A pneumatic cross slide runs on two fixed rods in front of a beam. This plate holds the rods at one end and stops the sliding block. Datum: midway between the rods; "up" is along the line through them.

- Rods: 10 mm, at 35 mm above and below the datum, removable, free of play.
- Beam: its face lies 19.5 mm behind the rods, with slots for M5 nuts 20 mm above and below.
- The block stops 18.5 mm from the plate. Its M10 absorber, 58 mm up and 4 mm forward, must land on an adjustable M5 stop screw.
- A switch on the block looks for metal 58 mm up and 11 mm back.
- The block carries an air throttle on the datum axis, whose adjusting screw faces the plate and must stay reachable.
- Loads: 188 N on the stop; up to 120 N across each rod.
- Needed: 40 a year.

Two rods that must come out again, yet sit without play, call for clamped seats. I mill the plate from 6061, 113 × 38 × 17 mm, and ream both 10 mm seats. A 1 mm slit then opens each seat to the front, and an M4 screw 12 mm ahead of the rod's axis closes it.

The plate ends 46 mm below the datum but reaches 67 mm above it. That lug takes the stop screw's M5 thread, 13 mm deep, and gives the switch its metal face. The upper clamp screw's head is sunk 25.5 mm into the lug, so the same short screw serves at both ends.

Two M5 screws pass from the front into the beam's slots, with their heads sunk 7.5 mm. A 20 mm hole in the middle lets a screwdriver reach the throttle. Two 11 mm holes flank it.

The model, in CadQuery:

```python
"""Cross long plate.

The origin is the brief's datum, at the plate's face away from the block. X runs up, Y forward from the beam and Z toward the block.
"""

from math import radians, tan
import cadquery as cq

METRIC = {4: (0.7, 4.5, 7.5), 5: (0.8, 5.5, 10)}
LEAD = 0.4  # lead-in of bores and shaft ends
SLIT = 1  # saw cut of a clamp
GRID = 40
BLOCK_W = 92
MODULE_T = 38
MOUNT = 19.5
LUG_X = 67
ROD_D = 10
ROD_X = 35
PLATE_T = 17
STOP_X = 58
STOP_Y = 4
PORT_HOLE = 20
CLAMP_Y = 12
CLAMP_SEAT = 41.5
LONG_SEAT = 11
BOTH = (-1, 1)

face = MODULE_T - MOUNT
hole = METRIC[5][1]

# Outline, rod bores with their lead-in, slits and ports
plate = (
    cq.Workplane("XY")
    .box(BLOCK_W / 2 + LUG_X, MODULE_T, PLATE_T, centered=False)
    .translate((-BLOCK_W / 2, -MOUNT, 0))
    .edges("|Z")
    .chamfer(1)
    .faces(">Z")
    .workplane(origin=(0, 0, PLATE_T))
    .pushPoints([(s * ROD_X, 0) for s in BOTH])
    .cskHole(ROD_D, ROD_D + 2 * LEAD, 90)
    .faces(">Z")
    .workplane(origin=(0, 0, PLATE_T))
    .pushPoints([(s * ROD_X, face / 2) for s in BOTH])
    .rect(SLIT, face)
    .cutThruAll()
    .faces(">Z")
    .workplane(origin=(0, 0, PLATE_T))
    .pushPoints([(0, 0)])
    .hole(PORT_HOLE)
    .pushPoints([(s * GRID / 2, 0) for s in BOTH])
    .hole(11)
)

# Clamp screws: tapped past the slit, clearance and counterbore before it
for side, edge, plane in ((-1, BLOCK_W / 2, "ZY"), (1, LUG_X, "YZ")):
    mouth = cq.Workplane(plane, origin=(side * edge, CLAMP_Y, PLATE_T / 2))
    plate = (
        plate.copyWorkplane(mouth)
        .pushPoints([(0, 0)])
        .hole(4, edge - GRID / 2 - 2.5)
        .pushPoints([(0, 0)])
        .cboreHole(METRIC[4][1], METRIC[4][2], edge - CLAMP_SEAT, edge - ROD_X)
    )

# Holes that pass M5 screws into the beam, counterbored down to Y = LONG_SEAT
plate = (
    plate.copyWorkplane(cq.Workplane("ZX", origin=(0, face, 0)))
    .pushPoints([(PLATE_T / 2, s * GRID / 2) for s in BOTH])
    .cboreHole(hole, 9.5, face - LONG_SEAT)
)

# Blind M5 tap for the stop, ending in the drill's cone
pitch = METRIC[5][0]
depth = 13
core = (5 - pitch) / 2
end = depth + 2 * pitch
stop_tap = (
    cq.Workplane("XZ", origin=(STOP_X, STOP_Y, PLATE_T))
    .polyline(
        [
            (0, 0),
            (5 / 2, 0),
            (5 / 2, -depth),
            (core, -depth),
            (core, -end),
            (0, -end - core / tan(radians(70))),
        ]
    )
    .close()
    .revolve(360, (0, 0), (0, 1))
)

result = plate.cut(stop_tap)
```
